- Upright axle of a finger linkage's swing pivot; it also carries the magnet that a sensor reads from below.
- Datum: underside of the lower bearing, z = 0, on the axis.
- Bearings: two, 4 mm bore, stacked from z 0 to 8; inner rings 5.6 mm across.
- Hub: aluminium 6061, 3.7 mm bore, from z 8 to 11. It must turn with the axle without play.
- Screw: M2 from above, its tip at z 7.6. It pulls hub and both inner rings together with 200 N.
- Magnet: 4 mm across, 1 mm thick. The sensor's board faces it at z −3.4, and its chip needs 1 mm of that gap.
- The axle goes in from below, through both bearings.
- Load: 730 N mm of bending at z 8, in a snag.
- 1,500 a year.

Magnetic steel would disturb the magnet's field, so the axle is aluminium. It is 7075 because its knurl has to bite into a 6061 hub. All its surfaces are round about one axis, so it is turned.

From below:
- **Cup:** 5.4 mm across and 1.6 mm long. It bears on the lower inner ring and holds the magnet flush in a 1 mm pocket, 1.8 mm from the board.
- **Journal:** 3.99 mm, up to z 7.8.
- **Knurl:** turned to 3.74 mm and raised to 3.9 mm, so it still passes the 4 mm bearings, yet grips the 3.7 mm hub.
- **Tip:** it ends at z 10.8, 0.2 mm under the hub's top. The screw therefore clamps the hub and not the axle's end.
- **Thread:** M2, 4.6 mm deep, with 3.2 mm in use.

The weakest section is the knurled part round the thread. Its grooves sink about as far as its ridges rise, to 3.58 mm, which leaves 4.1 mm³: 730 / 4.1 = 178 MPa, plus 29 MPa from the screw. 7075-T6 yields near 500 MPa.

CAD program (build123d, mm):

```python
"""Swing axle."""

import math
from collections import namedtuple
from build123d import *

Bearing = namedtuple("Bearing", "bore outside width flange lip inner")
F683 = Bearing(3, 7, 3, 8.1, 0.8, 4.3)
MF74 = Bearing(4, 7, 2.5, 8.2, 0.6, 4.9)
F684 = Bearing(4, 9, 4, 10.3, 1, 5.6)
MAGNET_D = 4
M2 = 2
LEAD_IN = 0.3
DRILL_POINT = 118
SHAFT_PLAY = 0.01
AXLE_D, HUB_BORE, KNURL_GRIP = 4, 3.7, 0.04  # a knurl is turned so much over its bore, and rises by 0.16 more; an axle's still passes the bearings
CUP_D, CUP_L, CUP_DEPTH, GLUE = 5.4, 1.6, 1, 0.05
AXLE_THREAD, AXLE_DRILL, TAP_DRILL = 4.6, 5.6, 1.6
YOKE_HUB_TOP = 4
DECK = 7
FLOAT = 0.2  # the tip ends so far under the hub's top


def turned(*profile):
    """A solid of revolution about z, through the points (r, z)."""
    with BuildPart() as solid:
        with BuildSketch(Plane.XZ):
            with BuildLine():
                Polyline(*profile, close=True)
            make_face()
        revolve(axis=Axis.Z)
    return solid.part


def drill_point(d):
    return d / 2 / math.tan(math.radians(DRILL_POINT / 2))


Axle = namedtuple("Axle", "journal shoulder tip")
SWING_TIP = DECK + YOKE_HUB_TOP - FLOAT
SWING_AXLE = Axle(DECK + F684.lip - 0.2, SWING_TIP, SWING_TIP)


def axle_profile(axle):
    """The outside, from the tip down to the cup's rim."""
    big, knurl, small = (AXLE_D - SHAFT_PLAY) / 2, (HUB_BORE + KNURL_GRIP) / 2, (F683.bore - SHAFT_PLAY) / 2
    pin = [(small - 0.2, axle.tip), (small, axle.tip - 0.2), (small, axle.shoulder)] if axle.tip > axle.shoulder else []
    return [*pin, (knurl - 0.1, axle.shoulder), (knurl, axle.shoulder - LEAD_IN), (knurl, axle.journal + 0.1),
            (big, axle.journal), (big, 0), (MF74.inner / 2, 0), (CUP_D / 2, MF74.inner / 2 - CUP_D / 2), (CUP_D / 2, -CUP_L)]


axle = SWING_AXLE

pocket, floor = (MAGNET_D + GLUE) / 2, CUP_DEPTH - CUP_L
thread, drilled = axle.tip - AXLE_THREAD, axle.tip - AXLE_DRILL

result = turned(*axle_profile(axle), (pocket, -CUP_L), (pocket, floor), (0, floor), (0, drilled - drill_point(TAP_DRILL)), (TAP_DRILL / 2, drilled), (TAP_DRILL / 2, thread), (M2 / 2, thread), (M2 / 2, axle.tip))
```
